An absolute angle sensor tells the controller where the robot's arms stand. It must turn exactly once for each turn of the arm shaft. On that shaft is an aluminium gear with 28 teeth of module 2, 5 mm wide. The sensor's axis is 56 mm from it.

The sensor's shaft is 6 mm in diameter, with a flat 2 mm from its centre over the last 9 mm. It ends 13 mm beyond the near face of the aluminium gear's teeth. The sensor's fixing nut ends 1 mm short of that same face. The only load is the sensor's drag, under 1 N at the teeth. Powder and dust get in, and nobody will oil it. Design the sensor's gear; two a year.

One turn for one turn at 56 mm fixes the teeth: 28 of module 2, 5 mm wide like their mate. The material is free. With under 1 N at the teeth strength doesn't matter, but running dry does, so the wheel is acetal, turned from rod and hobbed.

Its teeth are thinned by 0.15 mm. If the mate has the same, the play is 0.3 mm at a 28 mm radius, or 0.6°, which is small for an arm's angle.

An 18 mm hub brings the total length to 13 mm, so it ends level with the sensor's shaft. An M4 set screw sits 9 mm from the toothed face, over the flat, and stops the wheel from slipping, which would falsify the angle. The hub points away from the sensor because its nut leaves only 1 mm on the other side.

The model, in CadQuery:

```python
"""Sensor wheel. Meshes with the aluminium gear on the arm shaft, and has a set screw on the flat of the sensor's shaft"""

import math
import cadquery as cq

BACKLASH = 0.15
COUNT_MODULE = 2
COUNT_TEETH = 28
COUNT_T = 5
COUNT_L = 13
COUNT_SCREW_Z = 9
SENSOR_HUB_D = 18
SENSOR_SHAFT_D = 6


def polar(radius, degrees):
    return radius * math.cos(math.radians(degrees)), radius * math.sin(math.radians(degrees))


def gear_outline(module, teeth):
    """Involute teeth of 20 degrees, with a tooth on +x."""
    involute = lambda a: math.tan(a) - a
    pitch_r, pressure = module * teeth / 2, math.radians(20)
    base_r, root_r, tip_r = pitch_r * math.cos(pressure), pitch_r - 1.25 * module, pitch_r + module
    half = lambda r: math.degrees((math.pi * module / 2 - BACKLASH) / 2 / pitch_r + involute(pressure) - involute(math.acos(min(base_r / r, 1))))
    start = max(base_r, root_r + 0.3 * module)
    middle = (start + tip_r) / 2
    foot = half(start) + math.degrees(0.15 * module / root_r)
    outline = cq.Workplane("XY").moveTo(*polar(root_r, -foot))
    for k in range(teeth):
        at = lambda r, a: polar(r, k * 360 / teeth + a)
        outline = (
            outline.lineTo(*at(start, -half(start)))
            .threePointArc(at(middle, -half(middle)), at(tip_r, -half(tip_r)))
            .threePointArc(at(tip_r, 0), at(tip_r, half(tip_r)))
            .threePointArc(at(middle, half(middle)), at(start, half(start)))
            .lineTo(*at(root_r, foot))
            .threePointArc(at(root_r, 180 / teeth), at(root_r, 360 / teeth - foot))
        )
    return outline.close()


hub_d = SENSOR_HUB_D
bore = SENSOR_SHAFT_D
screw = 4
lead = 0.4

hub = cq.Workplane("XY").circle(hub_d / 2).extrude(COUNT_L).faces(">Z").edges().chamfer(0.5)

wheel = (
    gear_outline(COUNT_MODULE, COUNT_TEETH)
    .extrude(COUNT_T)
    .union(hub)
    .cut(cq.Workplane("XY").circle(bore / 2).extrude(COUNT_L))
    .edges(cq.selectors.RadiusNthSelector(0))
    .chamfer(lead)
    .cut(cq.Workplane("YZ", origin=(0, 0, COUNT_SCREW_Z)).circle(screw / 2).extrude(hub_d))
)

result = wheel
```
